Right half of the case of a rail-mounted fuse holder, 1,000 V DC, 10 A. Points are (height from the rail's middle, depth from its face); the halves meet on the middle plane.
- Holders stand at 18 mm pitch on a 35 mm top-hat rail with 1 mm lips.
- The left half brings 2.4 mm pegs at (±32, 8).
- Fuse link: 10.3 × 38 mm, upright, centre (−5, 35). It slides lengthwise in a carrier that turns 80° about (−19.5, 51).
- Contact tails, 5.6 × 0.8 mm, lie at depth 25. Each widens to a tab, 11 mm across and 2.5 mm high, centred at height ±27.3.
- Wire clamps, 10 × 8 × 14 mm, slide in depth at heights ±34. Their screws face forward; wires enter from the ends at depth 23.
- A sprung rail catch hangs by a 4.5 × 2 mm head at (−18, 17).
- With the carrier open, a 12 mm finger must not reach the upper contact.
- Air 59 °C; must not feed a fire.
- 58,000 a year.

At 58,000 a year a mould pays. The shell is flame-retardant polycarbonate, which insulates and can be welded to the other half by ultrasound. A flat rim would have nothing to start the melt, and the weld would be weak and patchy. So a 60° ridge, 0.4 mm high, runs along the middle of the outer walls' rim, with short breaks at corners and openings; spread over the 1.5 mm wall, its melt adds at most 0.06 mm to the case's width.

Every room opens toward the middle plane, with 0.5° of draft, so a two-plate mould needs no slides. Closing the halves traps contacts, clamps, catch and carrier without a screw. Two sockets take the pegs and line the halves up.

Half the case is 8.95 mm wide up to its rim, so neighbours at 18 mm pitch would keep 0.1 mm apart if the rims met, and keep at least 0.04 mm once the ridge's melt has widened the case. Walls are 1.5 mm. A fixed hook reaches 1.8 mm behind the rail's upper lip.

A 2.4 mm pin carries the carrier, and a 4 mm pin stops it at 80°. A curved rib, 41 mm from the pivot, passes about 1.4 mm beyond the link's upper end and keeps the link from sliding out of place as the carrier shuts.

Three guard ribs narrow the shaft to 10.8 mm between the halves. The link's 10.3 mm cap passes, but a 12 mm finger doesn't.

The model, in FreeCAD:

```python
"""Holder right shell."""

import math
import FreeCAD as App
import Part
from FreeCAD import Vector

RAIL_W = 35
FOOT_RECESS, FOOT_SLOT, FOOT_REACH, FOOT_BACK = 35.3, 1.3, 1.8, 4
HOLDER_W, HOLDER_H, HOLDER_FRONT, HOLDER_WALL, DRAFT = 17.9, 82, 63, 1.5, 0.5
SHOULDER, NOSE_H = 44, 45
HOLDER_ROOM = HOLDER_W / 2 - HOLDER_WALL  # to each side of the parting
RIB, ROOT = 1.2, 0.4  # inner walls, and the radius of inside corners
PLAY, TIGHT = 0.25, 0.04  # running fits and pressed seats in the mouldings
PEGS, PEG_D = [(-32, 8), (32, 8)], 2.4
CARRIER_Y, CARRIER_Z, CARRIER_HUB, CARRIER_PIN_L, CARRIER_SWING = -19.5, 51, 6, 4, 80  # open, the link is over 8 from both contacts
CARRIER_STOP, CARRIER_STOP_D, LINK_GUIDE = 7, 4, 41  # from the pivot
CREASE_Y = 1
FACE_SLOPE = 7
CONTACT_T = 0.8
CONTACT_W = 5.6
CONTACT_Z = 25
CONTACT_TAB = (11, 2.5)
CAGE = (10, 8, 14)
CAGE_OPEN = 4
CLAMP_Y = 34
DRIVER_HOLE = 6.5
MOUTH = (6.4, 5.5)
WIRE_Z = CONTACT_Z - CAGE_OPEN / 2
GUARD_RIBS, GUARD_T, GUARD_SLOT, GUARD_FROM = [9.4, 13.2, 17], 1.35, 10.8, 42  # the link's cap passes, and no 12 mm finger: IP20 when open
CATCH_T = 1.5
CATCH_ROOT = 16
CATCH_HEAD = (4.5, 2)
CATCH_GRIP = 0.2  # the arm is drawn so far into the rail that it presses on
WELD_RIDGE = (0.4, 60)  # height, and the angle at its crest; drawn as moulded, before it melts
X = Vector(1, 0, 0)


def flipped(points):
    """The mirror image of a line of points."""
    return [(-x, y) for x, y in reversed(points)]


def both_sides(points):
    """A line of points on the right, carried on by its mirror image."""
    return [*points, *flipped(points)]


def span(x0, x1, y0, y1):
    """The corners of a rectangle between two pairs of limits."""
    (x0, x1), (y0, y1) = sorted((x0, x1)), sorted((y0, y1))
    return [(x0, y0), (x1, y0), (x1, y1), (x0, y1)]


def turned(point, angle, about=(0, 0)):
    """A point (y, z), given from a pivot, after a turn about that pivot."""
    c, s = math.cos(math.radians(angle)), math.sin(math.radians(angle))
    return about[0] + point[0] * c - point[1] * s, about[1] + point[0] * s + point[1] * c


def device_outline(high, shoulder, nose=0, front=0, lower_hook=True):
    """(y, z) round a device with a DIN foot, which hangs on the rail's upper lip."""
    top, low = RAIL_W / 2, RAIL_W / 2 - FOOT_RECESS
    hook = top - FOOT_REACH
    under = [(-hook, -FOOT_BACK), (-hook, -FOOT_SLOT), (low, -FOOT_SLOT)] if lower_hook else [(low, -FOOT_BACK)]
    face = [(high / 2, -FOOT_BACK), (high / 2, shoulder)] + ([(nose / 2, shoulder), (nose / 2, front)] if nose else [])
    return [*under, (low, 0), (top, 0), (top, -FOOT_SLOT), (hook, -FOOT_SLOT), (hook, -FOOT_SLOT - RIB), (top + 2, -FOOT_BACK), *both_sides(face)]


def drafted(outline, depth, start=0, angle=DRAFT):
    """A prism along x on a counterclockwise (y, z) outline, with the mould's draft."""
    inset = depth * math.tan(math.radians(angle))
    near = [Vector(start, y, z) for y, z in outline]
    far = []
    for i, p in enumerate(near):
        before = (p - near[i - 1]).normalize()
        after = (near[(i + 1) % len(near)] - p).normalize()
        far.append(p + X * depth + X.cross(before + after) * (inset / (1 + before.dot(after))))
    loops = [near[::-1], far] + [[near[i - 1], near[i], far[i], far[i - 1]] for i in range(len(near))]
    if depth < 0:
        loops = [loop[::-1] for loop in loops]
    faces = [Part.Face(Part.makePolygon(loop + loop[:1])) for loop in loops]
    prism = Part.makeSolid(Part.makeShell(faces))
    return Part.makeSolid(Part.makeShell(prism.Faces))  # a forward solid, with its faces turned outward


def side_edges(prism, outline, inside=False):
    """The edges of a drafted prism that rise from the outside or the inside corners of its outline."""
    corners = []
    for i, (y, z) in enumerate(outline):
        (y0, z0), (y1, z1) = outline[i - 1], outline[(i + 1) % len(outline)]
        turn = (y - y0) * (z1 - z) - (z - z0) * (y1 - y)
        if (turn < 0) == inside:
            corners.append((y, z))
    edges = []
    for e in prism.Edges:
        if e.BoundBox.XLength > 1:
            foot = min(e.Vertexes, key=lambda v: v.X)
            if any(math.hypot(foot.Y - y, foot.Z - z) < 0.01 for y, z in corners):
                edges.append(e)
    return edges


def end_edges(part, x):
    """The edges that lie at this x."""
    return [e for e in part.Edges if abs(e.CenterOfMass.x - x) < 0.01]


def eased(outline, depth):
    """The outside of a device that is moulded on its side. Its inside corners are round, but where they take the rail."""
    prism = drafted(outline, depth)
    return prism.makeFillet(ROOT, [e for e in side_edges(prism, outline, inside=True) if e.CenterOfMass.z > 1])


def pocket(outline, depth):
    """The core of a room in a moulding: it rounds the room's corners and the roots of its walls."""
    deeper = drafted(outline, depth + 1)
    deeper = deeper.makeFillet(ROOT + 0.1, side_edges(deeper, outline))
    core = drafted(outline, depth)
    core = core.makeFillet(ROOT, end_edges(core, depth))
    return core.common(deeper).removeSplitter()


def drafted_pin(d, length, root, direction):
    """A pin from its root along the direction, with the mould's draft."""
    return Part.makeCone(d / 2, d / 2 - length * math.tan(math.radians(DRAFT)), length, root, direction)


def sloped(y, z):
    """A point of the holder's face, which falls back below its crease."""
    return y, z - (CREASE_Y - y) * math.tan(math.radians(FACE_SLOPE))


def holder_outside():
    outline = device_outline(HOLDER_H, SHOULDER, NOSE_H, HOLDER_FRONT, lower_hook=False)
    chin = outline.index((-NOSE_H / 2, HOLDER_FRONT))
    outline[chin:chin + 1] = [sloped(y, HOLDER_FRONT) for y in (CREASE_Y, -NOSE_H / 2)]
    half = eased(outline, HOLDER_W / 2)
    return half.makeChamfer(0.4, [e for e in end_edges(half, HOLDER_W / 2) if e.CenterOfMass.z > 1])


def link_guide():
    """A rib about the carrier's pivot. It keeps the link down in its sleeve while the lower cap enters its jaws."""
    lean = HOLDER_ROOM * math.tan(math.radians(DRAFT))
    start, end = (math.degrees(math.asin((z - CARRIER_Z) / LINK_GUIDE)) for z in (CONTACT_Z + 3, SHOULDER + 3))
    profile = Part.Face(Part.makePolygon([
        Vector(0, LINK_GUIDE, 0), Vector(HOLDER_ROOM, LINK_GUIDE - lean, 0),
        Vector(HOLDER_ROOM, LINK_GUIDE + RIB + lean, 0), Vector(0, LINK_GUIDE + RIB, 0), Vector(0, LINK_GUIDE, 0)]))
    rib = profile.revolve(Vector(0, 0, 0), X, end - start)
    rib.Placement = App.Placement(Vector(0, CARRIER_Y, CARRIER_Z), App.Rotation(X, start))
    return rib


def holder_half():
    """The half shell at +x: rooms for carrier, contacts, cages and catch open toward the parting."""
    wall, end, nose = HOLDER_WALL, HOLDER_H / 2, NOSE_H / 2
    near, far = CLAMP_Y - CAGE[1] / 2 - PLAY, CLAMP_Y + CAGE[1] / 2 + PLAY  # the cage runs between these
    room, lip, chin = near - RIB, RAIL_W / 2, CARRIER_Z - CARRIER_HUB / 2
    roof, inner, out = SHOULDER - wall, end - wall, HOLDER_FRONT + 1
    arm, (head_w, head_h), deck = CATCH_GRIP - lip - CATCH_T / 2, CATCH_HEAD, CATCH_ROOT - RIB
    neck, head = (CATCH_T - TIGHT) / 2, (head_w - TIGHT) / 2
    seat, stop = room - CONTACT_TAB[1], turned(((wall + CARRIER_STOP_D) / 2 - 0.05, -CARRIER_STOP), CARRIER_SWING, (CARRIER_Y, CARRIER_Z))
    sill, lintel = WIRE_Z - MOUTH[1] / 2, WIRE_Z + MOUTH[1] / 2

    def rib(y, top):
        return [(y, CONTACT_Z), (y, top), (y + RIB, top), (y + RIB, CONTACT_Z)]

    def guide(z):
        return [(inner, z), (far, z), (far, z + RIB), (inner, z + RIB)]

    fuse_room = [(-room, CONTACT_Z), *rib(-seat, CONTACT_Z + 2), *rib(seat - RIB, CONTACT_Z + 2), (room, CONTACT_Z), (room, roof),
                 (nose - wall, roof), (nose - wall, out), (-nose - 1, out), (-nose - 1, chin), (wall - nose, chin), (wall - nose, roof), (-room, roof)]
    back_room = [(arm + head + RIB, wall), (lip + wall, wall), (lip + wall, -FOOT_SLOT), (lip + 2 * wall, wall - FOOT_BACK), (inner, wall - FOOT_BACK),
                 (inner, deck), (room, deck), (room, CONTACT_Z - RIB), (arm + head + RIB, CONTACT_Z - RIB)]
    catch_room = [(-end - 1, -FOOT_BACK - 1), (arm + head, -FOOT_BACK - 1), (arm + head, deck), (arm + neck, deck), (arm + neck, CATCH_ROOT),
                  (arm + head, CATCH_ROOT), (arm + head, CATCH_ROOT + head_h), (arm - head, CATCH_ROOT + head_h),
                  (arm - head, CATCH_ROOT), (arm - neck, CATCH_ROOT), (arm - neck, deck), (-inner, deck), (-inner, 0), (-end - 1, 0)]
    core = [(-room, CATCH_ROOT), (arm - head - RIB, CATCH_ROOT), (arm - head - RIB, CATCH_ROOT + head_h + RIB), (arm + head, CATCH_ROOT + head_h + RIB),
            (arm + head, CONTACT_Z - RIB), (-room, CONTACT_Z - RIB)]
    cage_room = [(near, CATCH_ROOT), (inner, CATCH_ROOT), *guide(sill - RIB), *guide(lintel), *guide(lintel + CAGE_OPEN), (inner, roof), (near, roof)]

    half = holder_outside()
    for outline in (fuse_room, back_room, catch_room, core, cage_room, flipped(cage_room)):
        half = half.cut(pocket(outline, HOLDER_ROOM)).removeSplitter()
    for s in (-1, 1):
        half = half.cut(drafted(span(s * CLAMP_Y, s * (end + 1), sill, lintel), MOUTH[0] / 2)).removeSplitter()
        half = half.cut(drafted(span(s * seat, s * room, CONTACT_Z, CONTACT_Z + CONTACT_T), CONTACT_TAB[0] / 2 + 0.05)).removeSplitter()
    half = half.cut(drafted(span(-CLAMP_Y, CLAMP_Y, CONTACT_Z, CONTACT_Z + CONTACT_T), CONTACT_W / 2 + 0.05)).removeSplitter()  # slots for the contacts' tails
    for y in (-CLAMP_Y, CLAMP_Y):
        half = half.cut(Part.makeCylinder(DRIVER_HOLE / 2, 2 * wall, Vector(0, y, SHOULDER - 2 * wall)))
    half = half.fuse(drafted_pin(PEG_D, CARRIER_PIN_L, Vector(HOLDER_ROOM, CARRIER_Y, CARRIER_Z), -X))  # the carrier's pivot
    half = half.fuse(drafted_pin(CARRIER_STOP_D, CARRIER_PIN_L, Vector(HOLDER_ROOM, *stop), -X))  # its weight keeps the open carrier against this
    for y in GUARD_RIBS:  # screen the upper jaws
        half = half.fuse(drafted(span(y - GUARD_T / 2, y + GUARD_T / 2, GUARD_FROM, HOLDER_FRONT - 1), GUARD_SLOT / 2 - HOLDER_ROOM, HOLDER_ROOM, -DRAFT))
    half = half.removeSplitter()
    half = half.makeFillet(ROOT, [e for e in end_edges(half, HOLDER_ROOM)
                                  if GUARD_RIBS[0] - RIB < e.CenterOfMass.y < GUARD_RIBS[-1] + RIB
                                  and GUARD_FROM - 1 < e.CenterOfMass.z < HOLDER_FRONT - 0.5])
    return half.fuse(link_guide()).removeSplitter()


def weld_ridges():
    """They start the melt when the halves are welded. Each runs along the middle of an outer wall's rim, and stops short of corners and openings."""
    half, (high, crest) = HOLDER_WALL / 2, WELD_RIDGE
    end, nose, lip = HOLDER_H / 2 - half, NOSE_H / 2 - half, RAIL_W / 2 + half
    top, back = SHOULDER - half, half - FOOT_BACK
    driver, mouth = DRIVER_HOLE / 2 + half, MOUTH[1] / 2 + half
    chin, catch = CARRIER_Z - CARRIER_HUB / 2 - half, CATCH_GRIP + (CATCH_HEAD[0] - CATCH_T - RAIL_W) / 2 + half
    runs = [((nose, top + half), (nose, HOLDER_FRONT - half)), ((-nose, top + half), (-nose, chin)),
            ((end, WIRE_Z - mouth), (end, back + half)), ((-end, WIRE_Z - mouth), (-end, half)),
            ((end, back), (lip + half, back)), ((lip, back + half), (lip, 0)), ((lip, half), (catch, half))]
    for s in (-1, 1):
        runs += [((s * nose, top), (s * (CLAMP_Y - driver), top)), ((s * (CLAMP_Y + driver), top), (s * end, top)),
                 ((s * end, top - half), (s * end, WIRE_Z + mouth))]
    ridges = []
    for run in runs:
        start, finish = (Vector(0, *p) for p in run)
        side = X.cross(finish - start).normalize() * (high * math.tan(math.radians(crest / 2)))
        profile = Part.Face(Part.makePolygon([start - side, start - X * high, start + side, start - side]))
        ridges.append(profile.extrude(finish - start))
    return ridges


shell = holder_half()
for y, z in PEGS:  # sockets for the pegs
    shell = shell.fuse(drafted_pin(PEG_D + 2.6, HOLDER_ROOM, Vector(HOLDER_ROOM, y, z), -X))
shell = shell.removeSplitter()
for y, z in PEGS:
    shell = shell.cut(drafted_pin(PEG_D, HOLDER_ROOM, Vector(0, y, z), X))

for ridge in weld_ridges():
    shell = shell.fuse(ridge)

result = shell.removeSplitter()
Part.show(result)
```
